This part closes the rotating cage of a joint reducer and carries its upper main bearing. Height 0 is the top of the three posts it stands on.
- Posts, 120° apart: each has two M10 threads, 19 deep, on a 96 mm circle, 10° to either side of its middle, and a 10 mm dowel hole, 16 deep, on a 70 mm circle. One post has a 3 mm mark on top.
- Midway between posts, 39.375 mm out: three crank bearings with 42 mm cups from height 3.5 to 15.5, pushed upward with up to 7 kN.
- Thirty-five 10 mm balls on a 135 mm circle at height 6, with 40° contact, reaching 74° at a tilting moment of 4,300 N m; preload 22 kN.
- A pinion nose, 22 mm, on the axis.
- Retaining rings on the cranks turn from height 20.5, gears from 21.5.
- The joint to the posts passes 1,960 N m at worst.
- 8,000 a year.

The flange is 19.5 mm high, which leaves 1 mm under the turning retaining rings. A ring in a groove above each cup takes its thrust. The edge above that groove is 2.25 mm, and 7 kN shears it at 22 MPa.

Six M10 × 25 screws of class 12.9 sit in counterbores 10.5 mm deep, so their heads stay below the face. At 75 N m each gives about 37.5 kN. Less the bearing preload and the cups' thrust, friction at 0.15 holds 1.31 kN m. Three 10 mm dowels take the remaining 0.65 kN m, at 6.2 kN each.

I forge it in 42CrMo4 with its centre and cup holes, temper it, then turn and mill. The raceway is cut into the flange itself and induction hardened. Dowel holes, cup seats and raceway are then finished with the flange bolted to its posts, so that dowels and cups line up and both bearing rows share one axis. A 133 mm rib carries the raceway on to 77°. A mark on top, set nearest the marked post, brings the pair together the same way again.

The part in CadQuery (millimetres):

```python
"""Hold flange. Stands on the posts at z = 0."""

import math
import cadquery as cq

EDGE = 0.5  # broken edges and lead-ins
MID_Z = 34  # the plane between the two discs, 11.5 below the posts' tops; MID_Z and POST_Z count from the reducer's output face
MODULE = 1.25
GEAR_TEETH = 48
PINION_TEETH = 15  # shift +0.3; it comes with the motor
CRANKS = 3
CRANK_R = MODULE * (GEAR_TEETH + PINION_TEETH) / 2
PIN_ZONE = 22  # between the case's two shoulders
BALL_D = 10
BALL_CIRCLE = 135
BALL_SPAN = 35  # from row to row
PRELOAD, RING_CLOSURE = 0.08, 0.06  # endwise over both rows, for 22 kN, and the share of it that pressing in the rings gives
RACE_NIP = (PRELOAD - RING_CLOSURE) / 2  # of each inner raceway toward the discs; ground to suit the gauged case and rings
CONTACT_ANGLE, RACE_R = 40, 5.2
RACE_OFFSET = RACE_R - BALL_D / 2  # of a raceway's centre from the ball's, along the line of contact
RIB_D, RIB_LAND, RIB_SLOPE = 133, 1.2, 1  # carries the inner raceways on to 77 degrees; at the momentary moment the balls bear up to 74
CARRIER_D = 130  # the hold flange's rim
POST_HEIGHT = 23
POST_Z = MID_Z + POST_HEIGHT / 2
POST_ANGLE = 180 / CRANKS  # midway between the cranks
HOLD_HEIGHT = 19.5
CENTRE_D = 30  # way for the pinion's nose and the grease
SCREW_R, SCREW_SPREAD = 48, 10
SCREW_HOLE, HEAD_BORE, HEAD_DEPTH, HEAD_FILLET = 11, 17.5, 10.5, 0.5
DOWEL_D = 10
DOWEL_R = 35
DOWEL_SEAT = DOWEL_D - 0.02
MARK_D, MARK_DEPTH, MARK_R, MARK_ANGLE = 3, 2, 57, 31  # the hold flange's match mark
WASHER_T = 1
TAPER_D = 42
TAPER_T = 15
CUP_SEAT = TAPER_D - 0.02  # N6: all six cups are pressed in
CONE_Z = PIN_ZONE / 2 + WASHER_T
JOURNAL_END = CONE_Z + TAPER_T  # level with the cone's small end and the cup's back
CUP_GROOVE_D, CUP_GROOVE_WIDTH, CUP_CLIP_T = 44.5, 1.85, 1.75  # DIN 472, 42 x 1.75
CUP_GROOVE_Z = JOURNAL_END + CUP_CLIP_T - CUP_GROOVE_WIDTH  # the ring bears on the upper wall, whose 2.25 of edge, short of the standard's 3.8, takes 7 kN at 22 MPa


def polar(r, angle):
    return r * math.cos(math.radians(angle)), r * math.sin(math.radians(angle))


CRANK_ANGLES = [360 * k / CRANKS for k in range(CRANKS)]
CRANK_SPOTS = [polar(CRANK_R, a) for a in CRANK_ANGLES]
SCREW_SPOTS = [polar(SCREW_R, a + POST_ANGLE + side * SCREW_SPREAD) for a in CRANK_ANGLES for side in (-1, 1)]
DOWEL_SPOTS = [polar(DOWEL_R, a + POST_ANGLE) for a in CRANK_ANGLES]


def inner_raceway(face, way):
    """Foot, middle and shoulder (r, z) of an inner raceway; face: the side toward the discs; way: +1 above them, -1 below."""
    dr, dz = polar(RACE_OFFSET, CONTACT_ANGLE)
    r, z = BALL_CIRCLE / 2 + dr, face + way * ((BALL_SPAN - POST_HEIGHT) / 2 - RACE_NIP - dz)
    touch = polar(RACE_R, CONTACT_ANGLE)
    return (r - RACE_R, z), (r - touch[0], z + way * touch[1]), (RIB_D / 2, z + way * math.sqrt(RACE_R**2 - (r - RIB_D / 2) ** 2))


def rib_back(shoulder, way):
    """Corners (r, z) of the rib behind a raceway's shoulder: the end of its land, and its foot."""
    return (RIB_D / 2, shoulder[1] + way * RIB_LAND), (CARRIER_D / 2, shoulder[1] + way * (RIB_LAND + RIB_SLOPE))


foot, middle, shoulder = inner_raceway(0, 1)
land_end, rib_foot = rib_back(shoulder, 1)
top = cq.Workplane("XY", origin=(0, 0, HOLD_HEIGHT))

counterbore = (
    cq.Workplane("XY")
    .circle(HEAD_BORE / 2)
    .extrude(-HEAD_DEPTH)
    .faces("<Z")
    .edges()
    .fillet(HEAD_FILLET)
    .union(cq.Workplane(obj=cq.Solid.makeCone(HEAD_BORE / 2, HEAD_BORE / 2 + EDGE, EDGE, pnt=cq.Vector(0, 0, -EDGE))))
)
cup_grooves = (
    cq.Workplane("XY", origin=(0, 0, MID_Z + CUP_GROOVE_Z - POST_Z))
    .pushPoints(CRANK_SPOTS)
    .circle(CUP_GROOVE_D / 2)
    .extrude(CUP_GROOVE_WIDTH)
)

flange = (
    cq.Workplane("XZ")
    .moveTo(*foot)
    .threePointArc(middle, shoulder)
    .lineTo(*land_end)
    .lineTo(*rib_foot)
    .lineTo(CARRIER_D / 2, HOLD_HEIGHT)
    .lineTo(CENTRE_D / 2, HOLD_HEIGHT)
    .lineTo(CENTRE_D / 2, 0)
    .lineTo(foot[0], 0)
    .close()
    .revolve(360, (0, 0), (0, 1))
    .faces("<Z or >Z")
    .edges()
    .chamfer(EDGE)
)

# cup and dowel seats with their lead-ins
flange = (
    flange.copyWorkplane(top)
    .pushPoints(CRANK_SPOTS)
    .hole(CUP_SEAT)
    .copyWorkplane(top)
    .pushPoints(DOWEL_SPOTS)
    .hole(DOWEL_SEAT)
    .faces(">Z")
    .edges("%CIRCLE")
    .filter(lambda e: math.hypot(e.Center().x, e.Center().y) > 1)
    .chamfer(EDGE)
    .cut(cup_grooves)
)

# the screws' counterbores run into each other in pairs
for x, y in SCREW_SPOTS:
    flange = flange.cut(counterbore.translate((x, y, HOLD_HEIGHT)))

flange = (
    flange.copyWorkplane(top)
    .pushPoints(SCREW_SPOTS)
    .hole(SCREW_HOLE)
    .copyWorkplane(top)
    .pushPoints([polar(MARK_R, MARK_ANGLE)])
    .hole(MARK_D, MARK_DEPTH)
)

result = flange
```
